Two small valve blocks ride on a turning gripper head and need a support. Origin: on the head's swivel axis; −Y points forward along it.

The support rests on the top edges of two plates that stand at 45° to the axis, with M3 threads at (±46.5, −48.6). The grippers begin beyond the lines |X| + |Y| = 101.4, so stay inside them. The blocks lie one on the other, each 27 mm in X, 51 mm in Y and 16 mm high, centred at (0, −56.7). Two M3 screws at X ±9 pass down through both and reach 3 mm below. With fittings they weigh about 0.2 kg. The head stops hard at each end of a half turn, in coolant mist. We need 200 a year.

Everything to be joined lies in one plane, so a flat plate does the job with no bends. It is laser cut, then drilled and tapped in a jig.

The valve screws reach 3 mm below the blocks. A 3 mm plate uses all of that: six turns of M3, with no nuts underneath. Stainless 304 gives those short threads strength and needs no coating against coolant.

The outline is a T. A bar 15 mm wide spans the two mounting screws, and a stem 28 mm wide runs forward under the valves to Y −70. The blocks overhang it by 12 mm in front and 8 mm behind, which 0.2 kg allows.

The bar's front corners are cut at 45° along the given limit, so they finish flush with the plates and clear the grippers. That still leaves 2.8 mm of metal beside each 3.4 mm screw hole.

The model, in build123d:

```python
"""Valve holder. X and Y are the brief's; Z 0 is its underside, on the plates' top edges, 36 mm above the swivel axis."""

import math
from typing import NamedTuple
from build123d import *

SQUARE = 125.4
CORNER = SQUARE / math.sqrt(2)  # from the centre to where two faces meet
FACE_DATUM = 44.2
ADAPTER_T = 9
HOLDER_SCREW_X = 17
VALVE_AT = 56.7
VALVE_SCREW_Y = 9
HOLDER_T, HOLDER_BAR, HOLDER_END, HOLDER_STEM, HOLDER_R = 3, (39, 54), 51, (14, 70), 4
Z = Vector(0, 0, 1)
SIDES = (1, -1)
PITCHES = {2: 0.4, 2.5: 0.45, 3: 0.5, 4: 0.7, 5: 0.8, 6: 1}
POINT = 0.5 / math.tan(math.radians(59))  # a drill's point, in diameters


class Cut(NamedTuple):
    """What one tool leaves: a drill, flat (counterbore), seat, ream, tap, sink (90 degree countersink) or lead (a bore's chamfer)."""

    kind: str
    at: Vector
    way: Vector
    d: float
    depth: float
    pitch: float = 0


def drilled(at, way, d, depth):
    return [Cut("drill", Vector(at), Vector(way).normalized(), d, depth)]


def tapped(at, way, d, depth, core_depth, pitch=None):
    pitch = pitch or PITCHES[d]
    return drilled(at, way, round(d - pitch, 2), core_depth) + [Cut("tap", Vector(at), Vector(way).normalized(), d, depth, pitch)]


def tapped_through(at, way, d, wall, pitch=None):
    pitch = pitch or PITCHES[d]
    return tapped(at, way, d, wall + 2.1 * pitch, wall + 3.7 * pitch, pitch)


def bore_out(cuts):
    for cut in cuts:
        r, plane = cut.d / 2, Plane(cut.at, z_dir=cut.way)
        tip = cut.depth + POINT * cut.d * (cut.kind == "drill")
        rim = {"sink": [(r + 0.2, -0.2)], "lead": [(r + 0.04, -0.04), (r - cut.depth, cut.depth)]}.get(cut.kind, [(r, 0), (r, cut.depth)])
        outline = Face(Wire.make_polygon([(a, 0, b) for a, b in [(0, rim[0][1]), *rim, (0, tip)]]))
        add(plane * Solid.revolve(outline, 360, Axis.Z), mode=Mode.SUBTRACT)


def sketch_of(points, plane=Plane.XY, rounds=()):
    """A polygon; rounds: (corner's index, radius)."""
    with BuildSketch(plane) as sketch:
        Polygon(*points, align=None)
        for k, radius in rounds:
            fillet(sketch.vertices().sort_by_distance((*points[k], 0))[0], radius)
    return sketch.sketch


def on_face(side, end, along, y):
    """A place on the face behind a plate, measured from where the two faces meet, and the way in. Here Z points forward along the swivel axis and Y up. side: 1 or -1 in X; end: 1 in front, -1 behind."""
    run = along / math.sqrt(2)
    return Vector(side * run, y, end * (CORNER - run)), Vector(-side, 0, -end).normalized()


def holder_screws():
    """Over the middle of the plates' top edges; X stays as in on_face, and its Z, which points forward, becomes the holder's -Y."""
    at, way = on_face(1, 1, FACE_DATUM + HOLDER_SCREW_X, 0)
    at -= way * (ADAPTER_T / 2)
    return [(side * at.X, -at.Z) for side in SIDES]


def valve_holder_holes():
    cuts = [cut for x, y in holder_screws() for cut in drilled((x, y, HOLDER_T), -Z, 3.4, HOLDER_T + 0.5)]
    return cuts + [cut for side in SIDES for cut in tapped_through((side * VALVE_SCREW_Y, -VALVE_AT, HOLDER_T), -Z, 3, HOLDER_T)]


(back, front), (stem, tip) = HOLDER_BAR, HOLDER_STEM
face = CORNER + ADAPTER_T * math.sqrt(2)
half = [(HOLDER_END - 5, -back), (HOLDER_END, -back - 5), (HOLDER_END, HOLDER_END - face), (face - front, -front), (stem, -front), (stem, -tip)]
with BuildPart() as holder:
    outline = half + [(-x, y) for x, y in half[::-1]]
    extrude(sketch_of(outline, rounds=[(k, HOLDER_R) for k in (4, 5, 6, 7)]), HOLDER_T, dir=Z)
    bore_out(valve_holder_holes())

result = holder.part
```
